The hub connects a robot's forearm to the hollow reducer that rolls it. Heights start at the reducer's output face, which has a 36 mm bore and twelve M4 threads on a 57 circle. A bearing 70 × 100 × 13 stands on a 1 mm shim there; the hub must carry its inner ring and clamp it, touching it only inside 78. A fixed collar with a 92 bore surrounds the hub up to height 17, and its twelve M4 screws, on a 111 circle, are tightened after the hub is in. The forearm sits at height 27.5 on an 80 mm spigot with six M6 screws on 106, inside a rim of 119. A 26 mm cable tube passes through, held by three M3 screws on 38. Tilt reaches 450 N m, torque 98. Make 300 yearly.

All the seats share one axis, so the hub is turned from C45. From the reducer outward it has a short spigot for the 36 bore, a 70 h6 journal, a 78 shoulder, a flange 118 across and an 80 spigot for the forearm.

The journal's end stops 0.2 short of the output face. The twelve M4 screws therefore squeeze bearing ring and shim, and don't bottom on the hub. Their heads are sunk 8 into the floor of a 68 mm recess.

The flange starts at height 18, 1 mm clear of the collar, and is 9.5 thick for the M6 threads. Under 450 N m the most loaded of these is pulled with 4 × 450 / (6 × 0.106) = 2.8 kN. The flange hides the collar's screws, so it has two 4 mm holes on their circle: turn the hub, and a key reaches each screw. The cable bore is 26.2.

CAD program (CadQuery, mm):

```python
"""J4 hub. z runs from the seat of the reducer's flange toward the forearm; the output face, where the brief's heights start, is at z = 21."""

import math
import cadquery as cq

DRILL_POINT = 140
LEAD_IN = 0.5  # chamfer on bores and spigots
PLAY = 0.04  # comes off every spigot

J4_UNIT_OUTPUT, J4_UNIT_OUTPUT_PCD, J4_UNIT_OUTPUT_SCREWS, J4_UNIT_BORE = 21, 57, 12, 36
COLLAR_LENGTH = 35
J4_HUB_D, J4_HUB_SPIGOT, ROOT_RECESS = 118, 80, 13.5  # the root reaches over the flange of the J4 hub
ROOT_PCD = 106


def spigot(d, end, foot):
    """Profile points of a spigot that slides into a bore of d, from its chamfered end to its foot."""
    r = (d - PLAY) / 2
    return [(r - LEAD_IN, end), (r, end + math.copysign(LEAD_IN, foot - end)), (r, foot)]


J4_TUBE_D = 26
J4_BEARING = (70, 100, 13)
J4_SHOULDERS = (78, 92)
J4_SHIM = 1
J4_BEARING_Z = J4_UNIT_OUTPUT + J4_SHIM
J4_BEARING_TOP = J4_BEARING_Z + J4_BEARING[2]
COLLAR_NOSE = COLLAR_LENGTH + 3
COLLAR_PCD = 111
J4_HUB_FLOOR, J4_HUB_FACE, J4_HUB_RECESS = COLLAR_NOSE + 1, COLLAR_LENGTH + ROOT_RECESS, 68

outside = [
    *spigot(J4_UNIT_BORE, J4_UNIT_OUTPUT - 4, J4_UNIT_OUTPUT + 0.2),
    (J4_BEARING[0] / 2 - 0.3, J4_UNIT_OUTPUT + 0.2),
    (J4_BEARING[0] / 2, J4_UNIT_OUTPUT + 0.5),
    (J4_BEARING[0] / 2, J4_BEARING_TOP),
    (J4_SHOULDERS[0] / 2, J4_BEARING_TOP),
    (J4_SHOULDERS[0] / 2, J4_HUB_FLOOR - 2),
    (J4_SHOULDERS[0] / 2 + 2, J4_HUB_FLOOR),
    (J4_HUB_D / 2, J4_HUB_FLOOR),
    (J4_HUB_D / 2, J4_HUB_FACE - LEAD_IN),
    (J4_HUB_D / 2 - LEAD_IN, J4_HUB_FACE),
    *spigot(J4_HUB_SPIGOT, J4_HUB_FACE + 4, J4_HUB_FACE)[::-1],
]
inside = [
    (J4_TUBE_D / 2 + 0.1, J4_UNIT_OUTPUT - 4),
    (J4_TUBE_D / 2 + 0.1, J4_HUB_FLOOR),
    (J4_HUB_RECESS / 2, J4_HUB_FLOOR),
    (J4_HUB_RECESS / 2, J4_HUB_FACE + 4),
]
hub = cq.Workplane("XZ").polyline(outside + inside[::-1]).close().revolve(360, (0, 0), (0, 1))

floor = cq.Workplane("XY", origin=(0, 0, J4_HUB_FLOOR))
face = cq.Workplane("XY", origin=(0, 0, J4_HUB_FACE))

# M4 screws into the reducer's output
hub = (
    hub.copyWorkplane(floor)
    .polarArray(J4_UNIT_OUTPUT_PCD / 2, 180 / J4_UNIT_OUTPUT_SCREWS, 360, J4_UNIT_OUTPUT_SCREWS)
    .cboreHole(4.5, 8, 8)
)

# M6 threads for the root
hub = hub.copyWorkplane(face).polarArray(ROOT_PCD / 2, 30, 360, 6).hole(6)

# the collar's screws are tightened through these, once the hub has centred it
hub = hub.copyWorkplane(face).pushPoints([(COLLAR_PCD / 2, 0), (-COLLAR_PCD / 2, 0)]).hole(4)

# M3 threads for the tube, 8 deep, with the pilot drill's point below
pilot_d, pilot_depth = 2.5, 9.5
tip = pilot_depth + pilot_d / 2 / math.tan(math.radians(DRILL_POINT / 2))
tube_thread = (
    cq.Workplane("XZ")
    .polyline([(0, 0), (1.5, 0), (1.5, -8), (pilot_d / 2, -8), (pilot_d / 2, -pilot_depth), (0, -tip)])
    .close()
    .revolve(360, (0, 0), (0, 1))
)
for k in range(3):
    hub = hub.cut(tube_thread.translate((38 / 2, 0, J4_HUB_FLOOR)).rotate((0, 0, 0), (0, 0, 1), 120 * k))

result = hub
```
